- Upright conductor of a free-formed solar circuit. It links the plus side and carries half of what sits above.
- Datum: centre of a capacitor's lead end; z up along its leads, x toward the plus lead, y rearward, in mm.
- Foot: the plus lead, 0.8 across, stands at (3.75, 0) up to z = 6. A horizontal 0.8 wire also crosses here, near z = 2, and is to be joined: it passes through (4.44, -0.4), at 60° from x toward y.
- Head, four leads to join:
  - another capacitor's 0.8 lead, upright at (5.7, 0.8), z = 23.7 to 25.8
  - a transistor's 0.5 lead, crossing at x = 6.35, z = 24
  - the solar cell's 0.6 wire, upright at (6.4, 0), z = 24.6 to 26.5
  - the motor's 0.6 wire, ending at (5.7, 0.7), z = 27.2
- Load: 0.06 N, acting 17 behind the rail.
- Soldered by hand, left bare. 50 a year.

Four leads meet the rail's head on two sides, and all of them touch a 0.8 mm wire that stands at (5.7, 0). So the head is a straight upright there, from about z = 23 to 28.4, long enough for all four joints.

The foot stands against the capacitor's lead, 0.8 mm from its axis and 60° round from x, so that the crossing wire touches both. They overlap from z = 0.8 to 6, a lap of over 5 mm for the solder. Between foot and head the wire leans outward in three easy bends.

It is tinned brass wire, because soft copper would sag out of line when the circuit is handled. The load bends it with 0.06 N × 17 mm = 1 N·mm, or 20 MPa in a 0.8 mm wire.

All bends have a 1.2 mm radius, so one small forming pin makes them.

The model, in FreeCAD:

```python
"""Plus rail."""

from math import cos, radians, sin, tan

import FreeCAD as App
import Part
from FreeCAD import Vector


def polar(r, angle, centre=(0, 0)):
    return (centre[0] + r * cos(radians(angle)), centre[1] + r * sin(radians(angle)))


CAP_PITCH = 7.5
CAP_LEAD = 0.8
MAST_TWIST = 30
HALF_PITCH = CAP_PITCH / 2
WIRE_R = 1.2
RAIL_LAP = (0.8, 7)
PLUS_RAIL_AT = polar(CAP_LEAD, 90 - MAST_TWIST, (HALF_PITCH, 0))
PLUS_X = 5.7
PLUS_RAIL = [
    *(Vector(*PLUS_RAIL_AT, z) for z in RAIL_LAP),
    Vector(4.6, 0, 20.5),
    Vector(PLUS_X, 0, 23),
    Vector(PLUS_X, 0, 28.4),
]


def rounded_path(points, radius):
    """A wire through the points, its corners rounded to the radius."""
    edges = []
    start = points[0]
    for before, corner, after in zip(points, points[1:], points[2:]):
        back = (before - corner).normalize()
        ahead = (after - corner).normalize()
        half = back.getAngle(ahead) / 2
        setback = radius / tan(half)
        arc_start = corner + back * setback
        arc_end = corner + ahead * setback
        centre = corner + (back + ahead).normalize() * (radius / sin(half))
        circle = Part.Circle(centre, ahead.cross(back), radius)
        arc = Part.ArcOfCircle(circle, circle.parameter(arc_start), circle.parameter(arc_end))
        edges += [Part.makeLine(start, arc_start), arc.toShape()]
        start = arc_end
    edges.append(Part.makeLine(start, points[-1]))
    return Part.Wire(edges)


path = rounded_path(PLUS_RAIL, WIRE_R)
profile = Part.Wire(Part.makeCircle(CAP_LEAD / 2, PLUS_RAIL[0], PLUS_RAIL[1] - PLUS_RAIL[0]))
lead = path.makePipeShell([profile], True, False)

result = lead
Part.show(result)
```
